This plate holds one end of a conveyor roller and lets it move to tension the belt. Datum: the roller's axis and the side face of the conveyor bed.

- Roller bearing 24 mm outside, 6 mm wide, starting at the bed's face. It needs 1 mm of end float.
- The bed has M6 threads at roller height, 45 and 105 mm from the axis at mid-travel. The roller moves 20 mm in all.
- A round eccentric of 24 mm, 75 mm from the axis, pushes the plate outward. It also wanders 3 mm up and down. Its spanner flats begin 10 mm from the bed.
- The belt's top is 21 mm above the axis; nothing may stand higher.

Belt tension puts up to 500 N on each plate. Dry indoor use, 150 plates a year.

Plate 10 mm thick fills the room up to the eccentric's flats and still takes a blind bearing seat. The seat is 24.01 mm across and 7 mm deep, so the 6 mm bearing has its float; with the relief behind it, 2 mm of metal closes the outside. At 500 N the seat bears 500 / (24 × 6) = 3.5 MPa, which 6061-T6 carries easily.

The outline is laser-cut, then slots, window and seat are machined. Two slots 6.6 mm wide let the plate slide 20 mm under its screws. Between them is the eccentric's window: 24.1 mm along the belt, so the push has no slack, and 31.1 mm high for the wander. The eccentric presses on the wall nearer the roller, so its push does not pass through the 4.5 mm strips above and below the window.

At 40 mm high the plate stays 1 mm under the belt's top. Its roller end is round, and the outer edge has a 2 mm bevel.

The model, in OpenSCAD:

```openscad
// Tail plate. The face against the bed is z = 0.

$fn = 96;
eps = 0.01;

LEAD_IN = 0.5;
BEARING_FIT = 0.005;  // added to the radius of the bearing's seat: the middle of H7
CLEARANCE_M6 = 6.6;
BEARING_6901 = [12, 24, 6];  // bore, outside diameter, width
TAIL_PLATE_L = 125;
TAIL_PLATE_H = 40;
TAIL_PLATE_T = 10;
TAIL_BEVEL = 2;
TAKE_UP = 20;
TAIL_SCREWS = [45, 105];
CAM_X = 75;
CAM_R = 12;
CAM_THROW = 6;
ROLLER_FLOAT = 1;

// H7; it takes up the scatter of the bed's width
FLOATING_SEAT_R = BEARING_6901[1] / 2 + BEARING_FIT;
FLOATING_SEAT_W = BEARING_6901[2] + ROLLER_FLOAT;

// The plate's outline, drawn in by inset all round.
module plate_outline(inset = 0) {
    r = TAIL_PLATE_H / 2 - inset;
    circle(r);
    translate([0, -r])
        square([TAIL_PLATE_L - inset, 2 * r]);
}

// A slot along x, by the distance between its centres and its width.
module slot(between, width) {
    hull()
        for (x = [-between / 2, between / 2])
            translate([x, 0])
                circle(d = width);
}

// A round hollow, from its mouth at z = 0 upwards.
module roller_seat(seat, width, depth) {
    rotate_extrude()
        polygon([
            [0, -eps],
            [seat + LEAD_IN, -eps],
            [seat + LEAD_IN, 0],
            [seat, LEAD_IN],
            [seat, width],
            [10, width],
            [10, depth],
            [0, depth]
        ]);
}

difference() {
    hull() {
        linear_extrude(TAIL_PLATE_T - TAIL_BEVEL)
            plate_outline();
        linear_extrude(TAIL_PLATE_T)
            plate_outline(TAIL_BEVEL);
    }

    translate([0, 0, -eps])
        linear_extrude(TAIL_PLATE_T + 2 * eps) {
            for (x = TAIL_SCREWS)
                translate([x, 0])
                    slot(TAKE_UP, CLEARANCE_M6);
            translate([CAM_X, 0])
                rotate(90)
                    slot(CAM_THROW + 1, 2 * CAM_R + 0.1);
        }

    roller_seat(FLOATING_SEAT_R, FLOATING_SEAT_W, FLOATING_SEAT_W + 1);
}
```
